This transistor switches the boost stage of a mains supply, which holds a 390 V bus.
- Loss up to 7.5 W, into a heat sink tied to the converter's negative rail. The switched terminal must be insulated from it.
- Mounting: flat on the sink, one M3 screw 16 mm above the circuit board.
- Neighbours along the sink: a body that ends 7 mm from this one's centre on one side, and one that starts 7 mm away on the other.
- Fins overhang from 24 mm above the board.
- In front, a choke on an insulating foot starts 8.5 mm from the sink's face.
- Soldered through a 1.6 mm board with 2 mm pads; 1.8 mm or more of bare board between pads.
- 40,000 a year, placed by hand or machine.

A 390 V bus calls for a 600 V part; I take one of 60 mΩ in a fully moulded TO-220. Its plastic back insulates the drain, so no separate pad or bush is needed under the screw.

The body is 10 wide, which leaves 2 to each neighbour. The tab is 2.6 thick, with a 3.2 hole 16 above the board, and ends at 19.3, under the fins. The part that holds the chip is 4.6 thick and stops at 12.6, so the screw's head has a flat seat.

The legs leave the body at 2.54 pitch. In one row, 2 mm pads would have only 0.5 between them. So the middle leg is bent 5 mm forward before it goes down. Its pad is then 5.6 from the others, centre to centre, with 3.6 of bare board, and the outer two keep 3.1. The leg reaches 8.05 from the sink's face, which leaves 0.45 to the choke; the pad's edge, at 8.6, lies 0.1 under the choke's insulating foot.

If the middle leg turned forward right at the body's underside, it would have no straight length before the bend, and forming it there can crack the moulding. So the forward run lies 1.5 below the body, between 1.4 and 2 above the board. With an inside radius of 0.6 that leaves 0.9 of straight leg, one leg's thickness, to clamp while it is bent.

The model, in FreeCAD:

```python
"""Boost MOSFET. A fully moulded TO-220, which needs no insulating pad; the middle leg is set forward."""

import FreeCAD as App
import Part
from FreeCAD import Vector

M3_HOLE = 3.2
PCB = 1.6
PITCH = 2.54
CHIP_Z = 16
TAB_T = 2.6
LEG_X = 2.6
MOSFET_LEADS = [(LEG_X, -PITCH, 0.9), (LEG_X + 5, 0, 0.9), (LEG_X, PITCH, 0.9)]
LEAD_L = PCB + 1.2
RUN_Z, RUN_T = 1.4, 0.6  # underside and thickness of the middle leg's forward run; its bends, 0.6 inside, are drawn square

profile = Part.makePolygon([
    Vector(0, -5, 3.5),
    Vector(4.6, -5, 3.5),
    Vector(4.6, -5, CHIP_Z - 3.4),
    Vector(TAB_T, -5, CHIP_Z - 3.4),
    Vector(TAB_T, -5, CHIP_Z + 3.3),
    Vector(0, -5, CHIP_Z + 3.3),
    Vector(0, -5, 3.5),
])
chip = Part.Face(profile).extrude(Vector(0, 10, 0))
chip = chip.cut(Part.makeCylinder(M3_HOLE / 2, TAB_T, Vector(0, 0, CHIP_Z), Vector(1, 0, 0)))

for x, y, d in MOSFET_LEADS:
    top = RUN_Z + RUN_T if x > LEG_X else 3.5
    lead = Part.makeCylinder(d / 2, LEAD_L + top, Vector(x, y, -LEAD_L))
    if x > LEG_X:
        lead = lead.fuse(Part.makeBox(x - LEG_X, RUN_T, RUN_T, Vector(LEG_X, y - RUN_T / 2, RUN_Z)))
        # straight leg under the body, to clamp while it is bent
        lead = lead.fuse(Part.makeCylinder(d / 2, 3.5 - RUN_Z, Vector(LEG_X, y, RUN_Z)))
    chip = chip.fuse(lead)

result = chip.removeSplitter()
Part.show(result)
```
